In a laboratory hot plate a thin 200 W element, 110 mm across, heats a stainless top 0.8 mm thick. Stainless conducts poorly, so a layer between them has to even out the heat.

- The top is flat underneath for 111 mm across, then rises 1.3 mm to a rim, inside a skirt of 122.4 mm bore.
- Five M3 studs are welded to it, at (±28, ±28) and (14, 48) mm from its centre. Each has a flange 4.5 mm across and 0.8 mm thick against the top.
- Spacers 8 mm across press on the layer's underside round the first four studs.
- A thermal cut-out, 8 mm across, touches the underside at (0, -36) and must sense the layer's heat.
- A mica sheet, easily cut, lies against the underside.
- Stirring magnets work through the stack, so the layer must be thin and non-magnetic.
- Temperature: 330 °C at most.
- Quantity: 4,000 a year.

Aluminium 3003 conducts about ten times as well as stainless, so 1.2 mm of it carries as much heat sideways as 12 mm of stainless would. It is non-magnetic and stays solid well above 330 °C. Its drawback is that the turning magnets raise eddy currents in it, which brake the rotor, and that is one more reason to keep it thin.

The disc is 121 mm across: 0.7 mm clear of the skirt all round, and 5.5 mm beyond the element's edge. Its five holes are 5 mm, so the studs' flanges sink into them. At 1.2 mm the disc is thicker than the 0.8 mm flanges and lies flat on the top, except for its outer 5 mm, which is beyond the element and runs out under the raised rim without touching it. The 8 mm spacers still have a ring 1.5 mm wide to press on.

Heated by 310 K, aluminium outgrows the top by 50 x 6e-6 x 310 = 0.09 mm at the farthest stud, and the holes allow 0.25 mm. Above the cut-out the disc is left whole.

It is laser cut, then tumbled so that no burr cuts the mica.

The model, in OpenSCAD:

```openscad
// Spreader.

$fn = 96;

PACK_D = 121;
SPREADER_T = 1.2;
PACK_STUDS = [for (x = [-28, 28], y = [28, -28]) [x, y]];
PLATE_EARTH = [14, 48];
FLANGE_HOLE = 5;
thickness = SPREADER_T;
stud_hole = FLANGE_HOLE;

linear_extrude(height = thickness)
    difference() {
        circle(d = PACK_D, $fn = 256);
        for (p = concat(PACK_STUDS, [PLATE_EARTH]))
            translate(p)
                circle(d = stud_hole);
    }
```
